This part ties a toothed belt to the carriage of a linear axis in a soldering robot; we need 800 a year. Measured from the carriage's face, the 15 mm wide belt (HTD, 3 mm pitch) is centred 39 mm out, with its tooth side 9.2 mm to one side of the line of two M4 carriage screws, which are 10 mm apart along the belt; the belt's return run passes with its tooth side 9.2 mm to the other side of that line, teeth towards the part; a 3 mm plate closes over the belt's back with M3 screws 23 mm apart across it, and a sensor flag sits 54 mm out on two M3 screws, 10 mm apart on the carriage screws' line. The belt pulls with up to 126 N, and on some axes the part passes through a slot 22 mm wide, centred on the screw line, between 16 and 23 mm from the face.

The belt pulls 39 mm from the screws, so this is a short cantilever: 126 N x 39 mm = 4.9 N m. A block 20 mm long in the belt's direction and 14 mm thick sees about 6 MPa at its drilled root, and the harder-loaded M4 screw takes about 300 N.

I mill it from 6061-T6 and anodise it. Six grooves, 2 mm wide and 1.2 mm deep at 3 mm pitch, take the belt's teeth, so the pull does not rely on friction. They are 17.5 mm long for the 15 mm belt.

The toothed pad stands 1.2 mm proud, and only from 24 mm outward. Inside the slot the body spans 6 mm to one side and 8 mm to the other, leaving at least 3 mm. The 6 mm side faces the belt's return run, whose 1.2 mm teeth it clears by 9.2 - 1.2 - 6 = 2 mm. Threads for the plate lie outside the belt's edges, and the end face at 54 mm carries the flag directly.

CAD program (FreeCAD, mm):

```python
"""Belt clamp."""

import FreeCAD as App
import Part
from FreeCAD import Vector

Y = Vector(0, 1, 0)
Z = Vector(0, 0, 1)


def pair(half, middle=0):
    return (middle - half, middle + half)


def row(count, pitch, middle=0):
    return tuple(middle + (k - (count - 1) / 2) * pitch for k in range(count))


HTD3 = dict(wheel=18.4)
BELT_DROP, CLAMP_LENGTH = 39, 54  # from a carriage's face to the belt's middle and the clamp's end
CLAMP_HOLES, CLAMP_SCREWS = pair(5), pair(11.5)


def block(x, y, z):
    """A box between two values on each axis."""
    return Part.makeBox(x[1] - x[0], y[1] - y[0], z[1] - z[0], Vector(x[0], y[0], z[0]))


def holes(points, way, d, depth):
    return [Part.makeCylinder(d / 2, depth, p, way) for p in points]


def slots(centres, length, width, depth):
    """Upright slots that go from their centres along y."""
    r = width / 2
    h = length / 2 - r
    tools = []
    for c in centres:
        a, b = c + Vector(-r, 0, -h), c + Vector(-r, 0, h)
        d, e = c + Vector(r, 0, h), c + Vector(r, 0, -h)
        outline = Part.Wire([
            Part.LineSegment(a, b).toShape(),
            Part.Arc(b, c + Vector(0, 0, h + r), d).toShape(),
            Part.LineSegment(d, e).toShape(),
            Part.Arc(e, c - Vector(0, 0, h + r), a).toShape(),
        ])
        tools.append(Part.Face(outline).extrude(Y * depth))
    return tools


pad = HTD3["wheel"] / 2
clamp = block(pair(10), (-6, 8), (0, CLAMP_LENGTH))
clamp = clamp.fuse(block(pair(10), (8, pad), (BELT_DROP - 15, CLAMP_LENGTH))).removeSplitter()

cuts = slots([Vector(x, pad - 1.2, BELT_DROP) for x in row(6, 3)], 17.5, 2, 1.2)  # take the teeth of an HTD 3M belt
cuts += holes([Vector(0, pad, BELT_DROP + w) for w in CLAMP_SCREWS], -Y, 3, 7)
cuts += holes([Vector(x, 0, 0) for x in CLAMP_HOLES], Z, 4, 11)
cuts += holes([Vector(x, 0, CLAMP_LENGTH) for x in CLAMP_HOLES], -Z, 3, 7)

result = clamp.cut(cuts)
Part.show(result)
```
